- Squeezes a slit steel socket onto a plain 14 mm shaft, so that it carries 7.6 N m without a key.
- The socket's neck is 16.96 mm across, from 4.5 to 15.5 mm above the motor face. It is slit along x on both sides and has a 3.2 mm hole toward +y at height 10.
- The ring turns in a bore of 42 mm, at up to 4,000 rpm.
- One hex key reaches in from the -y side, through a 6.75 mm hole 13.5 mm off the axis (x = -13.5), at height 10.
- When loosened, the ring must stay on the neck with its screw behind that hole.
- Each product has two, so 1,000 a year.

The ring is 36 mm outside, 17 mm inside and 11 mm long, turned in 42CrMo4, then slit and drilled. Nickel plating protects it.

A 2 mm slit goes right through on the -x side. Opposite, it stops 3 mm short of the rim, and that web is the hinge. An M5 screw of class 12.9 crosses the open side, 13.5 mm off the axis, in line with the key's hole. Its head is sunk and stays inside the 42 mm bore.

Tightened to 8 N m the screw pulls 8/(0.2 x 0.005) = 8 kN. It acts 30 mm from the hinge and the shaft 16.5 mm, so the squeeze is 14.5 kN. With 0.12 of friction the joint holds 2 x 0.12 x 14.5 x 7 = 24 N m, three times the need.

An M3 keeper screw enters from +y. It seats on the ring while its tip stands free in the neck's hole, so a loose ring can neither turn nor slide away.

CAD program (build123d, mm):

```python
"""Clamp ring."""

import math
from build123d import *

BREAK = 0.3  # broken edges and the mouths of holes
LEAD = 0.5  # chamfer of the ring's outer edges
POINT = 140  # drills' point angle
CLEAR = {3: 3.4, 4: 4.5, 5: 5.5}
COUNTERBORE = {3: 6, 4: 7.5, 5: 9}
MOTOR_SHAFT = 14
CLAMP_D, CLAMP_BORE, CLAMP_FOOT, CLAMP_TOP, CLAMP_RELIEF = 36, 17, 4.5, 15.5, 15
CLAMP_SLIT = 2
CLAMP_SCREW = 5
CLAMP_X, CLAMP_Z, CLAMP_SEAT = -13.5, (CLAMP_FOOT + CLAMP_TOP) / 2, 4
KEEPER = 3
KEEPER_L = 8
KEEPER_SEAT = MOTOR_SHAFT / 2 + BREAK + KEEPER_L


def half_section(corners):
    """Half of a round piece, from corners (diameter, height) or (diameter, height, chamfer)."""
    with BuildSketch(Plane.XZ) as section:
        with BuildLine():
            Polyline(*[(d / 2, z) for d, z in chamfered(corners)], close=True)
        make_face()
    return section.sketch


def chamfered(corners):
    points = []
    for k, (d, z, *cut) in enumerate(corners):
        for near in (corners[k - 1], corners[(k + 1) % len(corners)]) if cut else ():
            share = cut[0] / math.hypot((near[0] - d) / 2, near[1] - z)
            points.append((d + (near[0] - d) * share, z + (near[1] - z) * share))
        points += [] if cut else [(d, z)]
    return points


def hole(*steps, blind=False, lead=BREAK, up=False):
    """A stepped hole, steps (diameter, depth) from a face at z = 0; it runs down, or up from an underside."""
    corners, above = [(0, 0), (steps[0][0] + 2 * lead, 0)], lead
    for d, depth in steps:
        corners += [(d, above), (d, depth)]
        above = depth
    corners.append((0, above + blind * d / 2 / math.tan(math.radians(POINT / 2))))
    with BuildPart() as cut:
        revolve(half_section([(d, z if up else -z) for d, z in dict.fromkeys(corners)]), Axis.Z)
    return cut.part


with BuildPart() as ring:
    revolve(half_section([(CLAMP_BORE, CLAMP_FOOT, BREAK), (CLAMP_D, CLAMP_FOOT, LEAD), (CLAMP_D, CLAMP_TOP, LEAD), (CLAMP_BORE, CLAMP_TOP, 0.2)]), Axis.Z)
    with Locations((CLAMP_RELIEF, 0, 0)):
        Box(CLAMP_D, CLAMP_SLIT, CLAMP_TOP, align=(Align.MAX, Align.CENTER, Align.MIN), mode=Mode.SUBTRACT)  # through on one side, a hinge on the other
    with Locations(Location((CLAMP_X, -CLAMP_D / 2, CLAMP_Z), (90, 0, 0))):
        add(hole((COUNTERBORE[CLAMP_SCREW], CLAMP_D / 2 - CLAMP_SEAT), (CLEAR[CLAMP_SCREW], CLAMP_D / 2), (CLAMP_SCREW, CLAMP_D)), mode=Mode.SUBTRACT)
    with Locations(Location((0, CLAMP_D / 2, CLAMP_Z), (-90, 0, 0))):
        add(hole((COUNTERBORE[KEEPER], CLAMP_D / 2 - KEEPER_SEAT), (KEEPER, CLAMP_D / 2), lead=0), mode=Mode.SUBTRACT)

result = ring.part
```
